A key switch's moving stem travels 1.8 mm between a roof at z 4.2 and a floor at z 0.8 (z from the board), where it takes 30 N. Its keycap has a 5.5 mm boss that enters 3 mm and grips a cross of 4.0 mm span, arms 1.1 mm thick along x and 1.3 mm along y; guides are a 7.2 mm bore from z 4.2 to 5.5, a 3.3 mm well from z 0.5 to -2.2, and channels 3.3 mm wide at y ±3.4 to ±5.2, and a 1.6 mm spring standing in the well lifts it. At y -1.8 it must hold a contact's lip, of 0.6 mm radius, out at x 4.63, z 3.3, let it in by about 0.3 mm over the first 0.8 mm of travel, and push it out again when fitted from above; the floor is open there from x 2.95 to 4.7, 1.2 mm wide.

Three guides and a cam all slide, so the stem is moulded in acetal, with 0.05 mm of play a side. The boss sets the top: a 5.7 mm socket, 3.0 mm deep, in a tube 7.1 mm across leaves a 0.7 mm wall that also fills the bore.

Stops 3.4 mm apart and 1.8 mm of travel fix the slider's thickness at 1.6 mm. Its wings, 3.2 mm wide and 8.8 mm long, run in the channels and spread 30 N over the floor. Below, a 3.2 mm pole, 2.8 mm long, runs in the well. It is hollow, 1.8 mm inside, and so holds the spring.

The cam's ramp falls back 0.38 mm per mm of height, to let the lip in as the stem sinks. Its face is crowned at 3 mm radius so that the lip does not ride on a corner. Below the crest a toe slopes at 37 degrees to the travel and wedges the contact aside at assembly. Socket and pole are cored from opposite ends, with a 0.8 mm web between.

The model, in CadQuery:

```python
"""Stem."""

from math import hypot, radians, sqrt, tan
import cadquery as cq

KEY_Z = 7.8
FLOOR, ROOF_Z = 0.8, 4.2  # the lower and the upper stop
STROKE, MAKE = 1.8, 0.8  # whole travel, and travel until the contacts close
STEM_Z = FLOOR + STROKE
PLAY, SLIP = 0.1, 0.05  # a side: between faces that stay clear, and in the stem's guides
DRAFT = 0.5
ENTRY = 0.3
EDGE_R = 0.1
WELL_D = 3.3
CROSS, CROSS_T, SOCKET_DEEP = 4.0, (1.1, 1.3), 3.0  # MX keycap mount: the thin arm lies along x
SOCKET_D = 5.7  # takes the 5.5 boss of an MX keycap
STEM_D = 7.1  # a dust wall of 6.5 would not fill
WING_W, WING_SPAN = 3.2, 8.8
HUB_D, POLE_L, POCKET_D, CORE_D, CORE_DEEP, CORE_PITCH = 4.4, 2.8, 1.8, 1.4, 0.8, 5.6
CAM_Y, CAM_W, CROWN_R, CREST_Z, CAM_LEAD = -1.8, 0.8, 3, 3.0, 0.75
TOE_L, TOE_T = 0.6, 0.8  # the cam's toe below the slider: it pushes the leaf aside as the stem goes in
LIFT = 0.33  # how far the ramp moves the leaf's lip between make and rest
POLE_D, SEAT_Z = WELL_D - 2 * SLIP, KEY_Z - SOCKET_DEEP - FLOOR
PIN_T = 0.3
FIXED_X = 3.8
LEAF_T = 0.15
POINT_H = 0.15
GAP = 0.38  # with the arm drawn straight; the cam bows it, and the contacts really stand 0.5 apart
LIP_Z = 3.3
LIP_R = 0.45
FIXED_FACE = FIXED_X + PIN_T / 2
ARM_FACE = FIXED_FACE + 2 * POINT_H + GAP
RAMP = (LIFT - SLIP / 2) / MAKE  # the leaf pushes the stem across its play, and an off-centre finger pushes it back
CREST_X = ARM_FACE - (LIP_R + LEAF_T) * (hypot(1, RAMP) - 1) + RAMP * (LIP_Z - CREST_Z)
TOE_X = CREST_X - CAM_LEAD - TOE_T


def level(z):
    return cq.Workplane("XY", origin=(0, 0, z))


def cam_section(z, x):
    """The cam's outline at z, with its crown reaching x."""
    side_x = x - CROWN_R + sqrt(CROWN_R**2 - (CAM_W / 2) ** 2)
    return (
        level(z)
        .moveTo(TOE_X, CAM_Y - CAM_W / 2)
        .lineTo(side_x, CAM_Y - CAM_W / 2)
        .threePointArc((x, CAM_Y), (side_x, CAM_Y + CAM_W / 2))
        .lineTo(TOE_X, CAM_Y + CAM_W / 2)
        .close()
        .val()
    )


lean, socket_z, tip = SOCKET_DEEP * tan(radians(DRAFT)), KEY_Z - SOCKET_DEEP, STEM_Z - POLE_L

# Dust wall round the keycap's socket, and the cross in it
stem = (
    cq.Workplane("XZ")
    .polyline([
        (0, SEAT_Z), (STEM_D / 2, SEAT_Z), (STEM_D / 2, socket_z), (STEM_D / 2 - lean, KEY_Z), (SOCKET_D / 2 + 2 * PLAY, KEY_Z),
        (SOCKET_D / 2, KEY_Z - 2 * PLAY), (SOCKET_D / 2, socket_z), (0, socket_z),
    ])
    .close()
    .revolve(360, (0, 0, 0), (0, 1, 0))
)
cross = (
    level(KEY_Z).rect(CROSS, CROSS_T[0]).extrude(-SOCKET_DEEP)
    .union(level(KEY_Z).rect(CROSS_T[1], CROSS).extrude(-SOCKET_DEEP))
    .edges("|Z").fillet(ENTRY / 2)
)
stem = stem.union(cross).edges(">Z").fillet(EDGE_R)

# Slider: a hub, the wings that run between the rails, and the arm that carries the cam
slider_h = ROOF_Z - STEM_Z
slider = (
    level(STEM_Z).rect(WING_W, WING_SPAN).extrude(slider_h)
    .edges("|Z").fillet(EDGE_R)
    .union(level(STEM_Z).circle(HUB_D / 2).extrude(slider_h))
    .union(level(STEM_Z).moveTo(TOE_X / 2, CAM_Y).rect(TOE_X, CAM_W).extrude(slider_h))
)
stem = stem.union(slider)

# Crowned cam: a lead-in below the crest, and above it the ramp on which the leaf's lip rests
cam = cq.Solid.makeLoft(
    [
        cam_section(STEM_Z - TOE_L, CREST_X - CAM_LEAD),
        cam_section(CREST_Z, CREST_X),
        cam_section(ROOF_Z, CREST_X - RAMP * (ROOF_Z - CREST_Z)),
    ],
    True,
)
stem = stem.union(cq.Workplane(obj=cam))

# Hollow pole, which holds the spring, and the cores in the wings
pole = level(STEM_Z).circle(POLE_D / 2).extrude(-POLE_L).faces("<Z").edges().chamfer(2 * PLAY)
pocket = (
    cq.Workplane("XZ")
    .polyline([
        (0, tip), (POCKET_D / 2 + 2 * PLAY, tip), (POCKET_D / 2, tip + 2 * PLAY), (POCKET_D / 2 - lean, SEAT_Z), (0, SEAT_Z),
    ])
    .close()
    .revolve(360, (0, 0, 0), (0, 1, 0))
)
cores = (
    level(STEM_Z)
    .pushPoints([(0, -CORE_PITCH / 2), (0, CORE_PITCH / 2)])
    .circle(CORE_D / 2)
    .extrude(CORE_DEEP)
)
stem = stem.union(pole).cut(pocket).cut(cores)

result = stem
```
